Design the hand knob of a gas valve, turned 190 degrees with about 2.2 N·m and now and then forced to 5 N·m, in a shelter between -40 and +74 °C. It sits on a stem's shoulder, the zero for heights, over an 8 mm square 7.5 mm tall with corners trimmed to 10.6 mm; an M5 stud continues to 15.3 mm and takes a 10 mm washer, 1 mm thick, and a lock nut 6.2 mm tall, all to be hidden by a 37 mm label 0.5 mm thick. Inside it stands a fixed disc of 34 mm diameter on a 25 mm sleeve of 21 mm bore, its top up to 12.0 mm above the shoulder, whose open and shut marks, 190 degrees apart, must be seen from the front one at a time; 2,000 knobs a year.

The knob has to be a hollow cup round the fixed disc, with a hub down its middle. I injection mould it in PA6 with 30% glass, stiff enough for the square drive.

The trimmed corners leave the square's faces 2 × √(5.3² − 4²) = 6.95 mm wide. At 5 N·m they press the hub with about 3 × 5,000 / (6.95² × 7.5) = 41 MPa at the corners. The hub is 14.5 mm across and 8 mm long, so the nut clamps plastic and not the end of the square. A 15 mm well takes washer and nut, and a shallow recess takes the label over them.

The cup is 43.5 mm across and 26 mm tall, with walls of about 2.5 mm and draft towards the open rim. Its ceiling is 13 mm above the shoulder, 1.0 mm clear of the disc. Ten shallow scallops, about 1.0 mm deep, give grip and leave about 1.5 mm of wall behind them. The window, cut through the label as well, spans 70 degrees between radii of 10 and 15.5 mm; with the marks 190 degrees apart it never shows both.

The model, in build123d:

```python
"""Valve knob; heights from its open rim, with the stem's shoulder at 10."""

from build123d import *

DRAFT = 0.02  # per mm of height
SQUARE = 8
SQUARE_PLAY = 0.15
WHEEL_D = 43.5
WHEEL_H = 26
WHEEL_TOP_D = 39.5
WHEEL_BEVEL = 2.5
WHEEL_RIM = 1.5
GRIPS, GRIP_R, GRIP_DEPTH, GRIP_END = 10, 9, 1.1, 6.5
LABEL_D, LABEL_T, WINDOW_R, WINDOW_AT, WINDOW_ANGLE = 37, 0.5, (10, 15.5), 65, 70
WHEEL_WALL, HUB_D, HUB_Z, WELL_D, WELL_Z = 2.5, 14.5, 10, 15, 18  # hub and nut well
UP = (Align.CENTER, Align.CENTER, Align.MIN)
CUT = Mode.SUBTRACT


def rod(d, z0, z1, mode=Mode.ADD, top=None):
    """A round feature on the axis; with top it tapers to that diameter."""
    with Locations((0, 0, z0)):
        if top is None:
            Cylinder(d / 2, z1 - z0, align=UP, mode=mode)
        else:
            Cone(d / 2, top / 2, z1 - z0, align=UP, mode=mode)


def window():
    """The sector through which the valve's state is read."""
    with BuildSketch(mode=Mode.PRIVATE) as sector:
        with BuildLine():
            inner, outer = (CenterArc((0, 0), r, WINDOW_AT, WINDOW_ANGLE) for r in WINDOW_R)
            Line(inner @ 0, outer @ 0)
            Line(inner @ 1, outer @ 1)
        make_face()
        fillet(sector.vertices(), 0.8)
    return sector.sketch


with BuildPart() as knob:
    shoulder, floor, taper = WHEEL_H - WHEEL_BEVEL, WHEEL_H - LABEL_T, 2 * DRAFT * WHEEL_H
    rod(WHEEL_D - WHEEL_RIM, 0, WHEEL_RIM, top=WHEEL_D)
    rod(WHEEL_D, WHEEL_RIM, shoulder, top=WHEEL_D - taper)
    rod(WHEEL_D - taper, shoulder, WHEEL_H, top=WHEEL_TOP_D)
    with PolarLocations(WHEEL_D / 2 + GRIP_R - GRIP_DEPTH, GRIPS, start_angle=180 / GRIPS):
        with Locations(Location((0, 0, GRIP_END), (0, -1.2, 0))):
            Cylinder(GRIP_R, WHEEL_H, align=UP, mode=CUT)
            Sphere(GRIP_R, mode=CUT)
    bore = WHEEL_D - 2 * WHEEL_WALL
    rod(bore, 0, floor - WHEEL_WALL, CUT, top=bore - taper)
    rod(HUB_D, HUB_Z, WELL_Z, top=HUB_D + taper / 2)
    rod(WELL_D + 3, WELL_Z - WHEEL_WALL, floor, top=WELL_D + 3 + taper / 3)
    fillet(knob.edges().filter_by_position(Axis.Z, floor - WHEEL_WALL, floor - WHEEL_WALL).filter_by(GeomType.CIRCLE), 0.7)
    rod(WELL_D, WELL_Z, WHEEL_H, CUT, top=WELL_D + taper / 3)
    rod(LABEL_D + 0.3, floor, WHEEL_H, CUT)
    with BuildSketch(Plane.XY.offset(WELL_Z)):
        RectangleRounded(SQUARE + SQUARE_PLAY, SQUARE + SQUARE_PLAY, 0.5)
    extrude(amount=HUB_Z - WELL_Z, taper=-0.6, mode=CUT)
    extrude(window(), WHEEL_H, mode=CUT)

result = knob.part
```
